Between the two wheels of a twin caster lies an open space above the axle block, where clothing or a cord could drop in. This part fills the middle of it. Measure from the swivel axis and the block's flat top: the block is 22 mm wide, its top reaches 40 mm behind the axis, and it has an M4 thread, 8 mm deep, on the centre line 28 mm behind the axis. The swivel stem, 17 mm in diameter, rises in front. The wheels' inner faces are at ±30 mm, and the cart's frame passes 60 mm above. Everything turns together with the caster. It meets only light knocks from shoes, indoors and on dry pavements; 20 a year.

A hollow, rounded shell without heavy load suits printing in PA12 powder, and 20 a year would not pay for a mould. The walls are 2 mm, but the sloping top thins to 1.7 mm at its front end, which is still enough for light knocks.

The hood is 30 mm wide, which leaves 15 mm to each wheel. It starts 12 mm behind the swivel axis, 3.5 mm clear of the stem, reaches back to 58 mm and stands about 41 mm high. The upper and rear corners are rounded at 10 mm, so that cloth slides off.

Its floor is 4 mm thick and sits on the block. A lip on each side reaches 4 mm down past the block's top edges with 0.2 mm of clearance. The lips stop the hood from turning, so one M4 screw holds it.

That screw goes down through an 8.5 mm opening in the top and bears on the floor. The loose powder leaves by the same opening, so the shell needs no extra hole for it.

CAD program (build123d, mm):

```python
"""Hood. The blue hood between the twin wheels: a hollow shell with a lip on each side of the axle block, here called the knuckle."""

from build123d import *

HUNG = (Align.CENTER, Align.CENTER, Align.MAX)
CLEAR = {2: 2.4, 3: 3.4, 4: 4.5, 5: 5.5, 6: 6.6}
TRAIL = 28
KNUCKLE_WIDE = 22
KNUCKLE_BOSS = 12
HOOD_X = (12, 58)
HOOD_HIGH = 43
HOOD_WIDE = 30
HOOD_WALL = 2
HOOD_FLOOR = 4
HOOD_ROUND = 10


def outline(corners, plane=Plane.XY):
    """A polygon as a sketch. A third number at a corner chamfers it, or rounds it if negative."""
    with BuildSketch(plane) as sketch:
        with BuildLine():
            Polyline(*[c[:2] for c in corners], close=True)
        make_face()
        for x, y, size in (c for c in corners if len(c) == 3):
            corner = sketch.vertices().sort_by_distance((x, y, 0))[0]
            chamfer(corner, size) if size > 0 else fillet(corner, -size)
    return sketch.sketch


(front, rear), wall, heel = HOOD_X, HOOD_WALL, TRAIL + KNUCKLE_BOSS
shape = lambda t, floor: outline([(front + t, floor), (heel, floor), (rear - t, HOOD_HIGH / 2, t - HOOD_ROUND), (rear - t, HOOD_HIGH - HOOD_ROUND - t, t - HOOD_ROUND), (front + t, HOOD_HIGH - t, t - HOOD_ROUND)], Plane.XZ)
with BuildPart() as hood:
    extrude(shape(0, -HOOD_FLOOR), HOOD_WIDE / 2, both=True)
    fillet([e for e in hood.edges() if abs(abs(e.center().Y) - HOOD_WIDE / 2) < 0.01 and e.center().Z > 0], wall)
    extrude(shape(wall, HOOD_FLOOR), HOOD_WIDE / 2 - wall, both=True, mode=Mode.SUBTRACT)
    Box(4 * rear, KNUCKLE_WIDE + 0.4, 2 * HOOD_FLOOR, align=HUNG, mode=Mode.SUBTRACT)
    with Locations((TRAIL, 0, HOOD_HIGH)):
        CounterBoreHole(CLEAR[4] / 2, 4.25, HOOD_HIGH - HOOD_FLOOR)

result = hood.part
```
